Design the short shaft that joins an outer rotor to the first sun of a joint's gearbox, for 0.79 N m at peak and 2,304 rpm. From its rear end (z = 0) it runs in two 8 x 16 x 5 ball bearings, at z = 0 to 5 and 6 to 11, with a wave washer of 8.2 mm bore fitted from z = 11 to 11.5 that presses on the front inner ring with 17 N; an aluminium rotor disc of 9 mm bore sits from z = 12 to 14.7, and the sun's face bears at z = 14.7, with a 5 mm shank 5.5 mm long that is knurled to 5.04 mm over its first 3.2 mm. A magnet holder with an M5 stud 7 mm long closes the rear against shaft and inner ring, and 2,000 shafts are needed a year.

Everything on this shaft is coaxial, so it is a turned piece, from heat-treated 42CrMo4 bar, with journal and shoulder ground. The journal is 7.99 mm and slides into both bearings by hand. A collar, 10.4 mm across and 0.5 mm thick, does two jobs: its rear face loads the wave washer and its front face stops the rotor disc.

The disc's seat is knurled to 9.04 mm, because an aluminium hub grows more than steel when hot and a plain press would lose some of its grip. A socket of 5 mm, 5.8 mm deep, takes the sun. The sun's knurl ends level with the journal's front end, so it doesn't swell the ground surface.

The rear has an M5 thread 8 mm deep. The magnet holder tightens on the shaft's end face, so its screw force passes through steel and not through the balls; the washer alone sets the preload. Torque goes from disc to sun at the front, and the journal carries none.

The part in CadQuery (millimetres):

```python
"""Rotor shaft. Its rear end, the brief's z = 0, lies at z = 5 here, so all heights are 5 mm more than the brief's."""

import cadquery as cq

EDGE = 0.2  # broken edges
LEAD_IN = 0.3  # chamfer on seats and spigots
PRESS = 0.02  # interference of pressed seats
PUSH = 0.01  # play of ground shanks that go in by hand
PITCH = {2: 0.4, 3: 0.5, 5: 0.8}  # ISO metric coarse
ROTOR_BEARING = (8, 16, 5)  # 688-ZZ
WAVE = (8.2, 12, 0.5)
REAR_BEARING_Z = 5
WEB_T = 1
FRONT_BEARING_Z = REAR_BEARING_Z + ROTOR_BEARING[2] + WEB_T
BOSS_Z = FRONT_BEARING_Z + ROTOR_BEARING[2]
DISC_Z = 17.4
DISC_T = 1
HUB_L = 0.4
NOSE_L = 1.3
SHAFT_Z, SHAFT_COLLAR_Z = REAR_BEARING_Z, BOSS_Z + WAVE[2]  # the holder seats on the shaft's end, so its screw force passes no ball
JOURNAL_D, SHAFT_COLLAR_D, HUB_BORE = ROTOR_BEARING[0] - PUSH, 10.4, 9
DISC_SEAT_D = HUB_BORE + 2 * PRESS  # knurled, since the aluminium hub grows when hot
SHAFT_TOP_Z = DISC_Z + DISC_T + NOSE_L
SHAFT_THREAD_L, SOCKET_D, SOCKET_L = 8, 5, 5.8
STUD_M = 5


def tap_drill(m):
    return m - PITCH[m]


seat_z = DISC_Z - HUB_L
shaft = (
    cq.Workplane("XY", origin=(0, 0, SHAFT_Z))
    .circle(JOURNAL_D / 2)
    .extrude(SHAFT_COLLAR_Z - SHAFT_Z)
    .faces("<Z")
    .edges()
    .chamfer(LEAD_IN)
    .faces(">Z")
    .workplane()
    .circle(SHAFT_COLLAR_D / 2)
    .extrude(seat_z - SHAFT_COLLAR_Z)
    .faces(">Z")
    .workplane()
    .circle(DISC_SEAT_D / 2)
    .extrude(SHAFT_TOP_Z - seat_z)
    .faces(">Z")
    .workplane()
    .cboreHole(tap_drill(STUD_M), SOCKET_D, SOCKET_L)
    .faces(">Z")
    .edges()
    .chamfer(LEAD_IN)
    .faces("<Z")
    .workplane()
    .hole(STUD_M, SHAFT_THREAD_L)
    .faces("<Z")
    .edges(cq.selectors.RadiusNthSelector(0))
    .chamfer(EDGE)
)

result = shaft
```
